Under a robot vacuum, a removable frame has to hold the brush roller in its housing and keep carpet edges off its ends, yet let dirt in. Heights are from the floor; x and y are from the middle of the body and the roller's axis, with y rearward.

- The roller is 40 mm across, reaches from x −72 to 66 and touches the floor.
- Its housing ends at height 7. It offers catch edges at height 15: two at x ±55, y 25, and two eyes, 11 mm wide, at x ±55, y −30.7 to −23.5.
- The belly's opening spans x ±90, y −25 to 32.5, with bays at x 42 to 68 on each side forward to y −32.
- A loose bearing holder, 14 mm square, needs support at height 13 and a fence outside x −83.

The owner opens the frame by hand, often. On a sill it may bear 15 N. We need 50,000 a year.

Frequent opening by hand rules out screws, so the guard snaps on. It is moulded in ABS, whose arms can bend again and again.

A 2 mm plate has a mouth of 146.5 × 39.5 mm round the roller. Two skids beside the mouth reach down to 3.6 mm above the floor and take the contact with sills and carpet edges. A low rim along sides and rear stiffens the plate.

At the rear, two hooks with sloping barbs catch the housing and let go when the guard is tilted. At the front, two bow springs with square barbs sit in the eyes and open only when their finger grips are pulled.

Small ribs carry the bearing holder, and an upright tab is its fence, so removing the guard frees the roller too.

Steel passes up under each barb and between the legs of each bow. The mould therefore needs no slides.

The part in CadQuery (millimetres):

```python
"""Roller guard. Here y is measured from the middle of the body, so the roller's axis lies at y 24."""

from math import radians, tan
import cadquery as cq

WALL = 2.0
DRAFT = 0.6
SHUT_OFF = 3.0
HOOK_T, HOOK_LEAN, BARB, HOOK_GAP, RELEASE = 1.25, 0.4, 0.8, 0.2, 50.0  # snap arms; the barb's back is a ramp
BELLY_Z = 10.0
FLOOR_Z = BELLY_Z + WALL
ROLLER_Y = 24.0
ROLLER_D = 40.0
ROLLER_Z = ROLLER_D / 2
TUNNEL_R, TUNNEL_X, TUNNEL_FOOT, SHELF_Z = 21.5, (-79.0, 70.0), 7.0, 13.0
GUARD_X, GUARD_Y, GUARD_Z, MOUTH = 88.0, (0.5, 55.5), 5.0, (-77.0, 69.5, 4.5, 44.0)
LATCH_X, LATCH_W, LATCH_GRIP = 55.0, 10.0, (23.0, 4.2)
LATCH_LEGS, LATCH_TOP = (-6.4, -4.4, -1.3, 0.2), 22.0  # the faces of a finger latch's free and fixed leg
SKID_W, SKID_Z = 3.5, 3.6


def oblong(x, y, w, h):
    """The bounds (x0, x1, y0, y1) of a rectangle about (x, y)."""
    return x - w / 2, x + w / 2, y - h / 2, y + h / 2


def prism(bounds, z0, z1, draft=DRAFT, r=0):
    """The rectangle, true to size at z0, extruded to z1; its sides lean in by the draft (out, if that is negative)."""
    x0, x1, y0, y1 = bounds
    if draft < 0:
        # drawn from its wide end
        grow = abs(z1 - z0) * tan(radians(-draft))
        wide = (x0 - grow, x1 + grow, y0 - grow, y1 + grow)
        return prism(wide, z1, z0, -draft, r + grow if r else 0)
    outline = cq.Sketch().rect(x1 - x0, y1 - y0)
    if r:
        outline = outline.vertices().fillet(r).reset()
    return (
        cq.Workplane("XY", origin=((x0 + x1) / 2, (y0 + y1) / 2, z0))
        .placeSketch(outline)
        .extrude(z1 - z0, taper=draft)
    )


def along_x(points, x0, x1):
    """A polygon in (y, z), extruded along x."""
    return cq.Workplane("YZ", origin=(x0, 0, 0)).polyline(points).close().extrude(x1 - x0)


def on_ramp(out, catch):
    return (out, catch + (out - HOOK_GAP) * tan(radians(90 - RELEASE)))


def hook(x, y, angle, width, foot, catch):
    """A tapered snap arm whose face stands at (x, y); at angle 0 its barb points to +y, over an edge at the height catch."""
    top = catch + 3
    arm = along_x(
        [
            (-HOOK_LEAN - HOOK_T, foot),
            (-HOOK_LEAN, foot),
            on_ramp(0, catch),
            on_ramp(BARB, catch),
            (BARB - 0.02, catch + 1),
            (-0.1, top),
            (-1, top),
            (-1.04, catch),
        ],
        -width,
        width,
    )
    arm = arm.intersect(prism(oblong(0, 0, width, 12), foot, top + 1))
    return arm.rotate((0, 0, 0), (0, 0, 1), angle).translate((x, y, 0))


def hook_window(x, y, angle, width, foot, catch):
    """The way of the steel that forms a hook's barb."""
    way = along_x(
        [
            (-HOOK_LEAN - 0.22, foot - 4),
            (-HOOK_LEAN, foot),
            on_ramp(0, catch),
            on_ramp(BARB + 0.3, catch),
            (BARB + 1.1, foot - 4),
        ],
        -width,
        width,
    )
    way = way.intersect(prism(oblong(0, 0, width + 0.2, 12), catch + 1, foot - 5, -SHUT_OFF))
    return way.rotate((0, 0, 0), (0, 0, 1), angle).translate((x, y, 0))


GUARD_CATCH = SHELF_Z + WALL + 0.05
GUARD_HOOKS = [(s * LATCH_X, ROLLER_Y + TUNNEL_R + WALL + 1.7, 180, LATCH_W, TUNNEL_FOOT, GUARD_CATCH) for s in (1, -1)]


def latch_lines():
    """A finger latch's section in (y, z): up the free leg to the barb, on over the bow, and back round the gap between the legs."""
    (a, b, c, d), foot, top = LATCH_LEGS, TUNNEL_FOOT, LATCH_TOP
    barb = [(a, foot), (a - 0.1, GUARD_CATCH), (a - 0.1 - BARB, GUARD_CATCH)]
    bow = [
        (a - 0.09 - BARB, GUARD_CATCH + 0.7),
        (a - 0.05, GUARD_CATCH + 3.2),
        (a, top - 1.5),
        (a + 1.4, top),
        (d - 1.4, top),
        (d - 0.15, top - 1.3),
        (d, foot),
    ]
    gap = [
        (c, foot),
        (c - 0.15, top - 2.2),
        (c - 0.8, top - 1.6),
        (b + 0.8, top - 1.6),
        (b + 0.15, top - 2.2),
        (b, foot),
    ]
    return barb + bow + gap


def latch_flanks():
    """A latch narrows toward its bow, so that the steel between its legs shuts off flush with its flanks."""
    low = GUARD_Z - 3
    width = LATCH_W + 2 * (TUNNEL_FOOT - low) * tan(radians(SHUT_OFF))
    return prism(oblong(LATCH_X, 0, width, 24), low, LATCH_TOP + 1, SHUT_OFF)


def finger_latch():
    """A bow spring with a square barb. About 4 N on its grip draw the barb out of the housing's eye."""
    (a, b, c, d), (width, depth) = LATCH_LEGS, LATCH_GRIP
    spring = along_x(latch_lines(), LATCH_X - LATCH_W, LATCH_X + LATCH_W).intersect(latch_flanks())
    grip = (
        prism(oblong(LATCH_X, a + 5, width, 10), TUNNEL_FOOT, GUARD_Z, r=2.8)
        .cut(prism(oblong(LATCH_X, b + 5, width - 2 * (b - a), 10), TUNNEL_FOOT, GUARD_Z, -DRAFT, 0.8))
        .intersect(prism((0, 100, a - 1, a + depth), TUNNEL_FOOT, GUARD_Z))
    )
    root = prism((LATCH_X - LATCH_W / 2, LATCH_X + LATCH_W / 2, c, GUARD_Y[0] + 1), TUNNEL_FOOT, GUARD_Z)
    return spring.union(grip).union(root)


plan = (-GUARD_X - 1, GUARD_X + 1, *GUARD_Y)
latch = finger_latch()
guard = prism(plan, TUNNEL_FOOT, GUARD_Z, 12, 2).union(latch).union(latch.mirror("YZ"))

skid = [(MOUTH[2] - 3, GUARD_Z), (MOUTH[2] + 2, SKID_Z), (MOUTH[3] - 1, SKID_Z), (MOUTH[3] + 3, GUARD_Z)]
for x, s in ((MOUTH[0] - 0.5, -1), (MOUTH[1] + 0.5, 1)):
    guard = guard.union(along_x(skid, x, x + s * SKID_W))

rim = prism(plan, TUNNEL_FOOT, FLOOR_Z - 1, r=2).cut(
    prism((0.8 - GUARD_X, GUARD_X - 0.8, -5, GUARD_Y[1] - 1.8), TUNNEL_FOOT, FLOOR_Z - 1, -DRAFT)
)
guard = guard.union(rim)
for h in GUARD_HOOKS:
    guard = guard.union(hook(*h))

guard = guard.union(prism(oblong(TUNNEL_X[0] - 5.2, ROLLER_Y, 2, 12), TUNNEL_FOOT, ROLLER_Z))
for s in (1, -1):
    guard = guard.union(prism(oblong(TUNNEL_X[0] - 1.4, ROLLER_Y + s * 4, 6, 1.4), TUNNEL_FOOT, ROLLER_Z - 7.05))

guard = guard.cut(prism(MOUTH, GUARD_Z - 1, TUNNEL_FOOT + 0.01, 0, 1))
for h in GUARD_HOOKS:
    guard = guard.cut(hook_window(*h))

result = guard
```
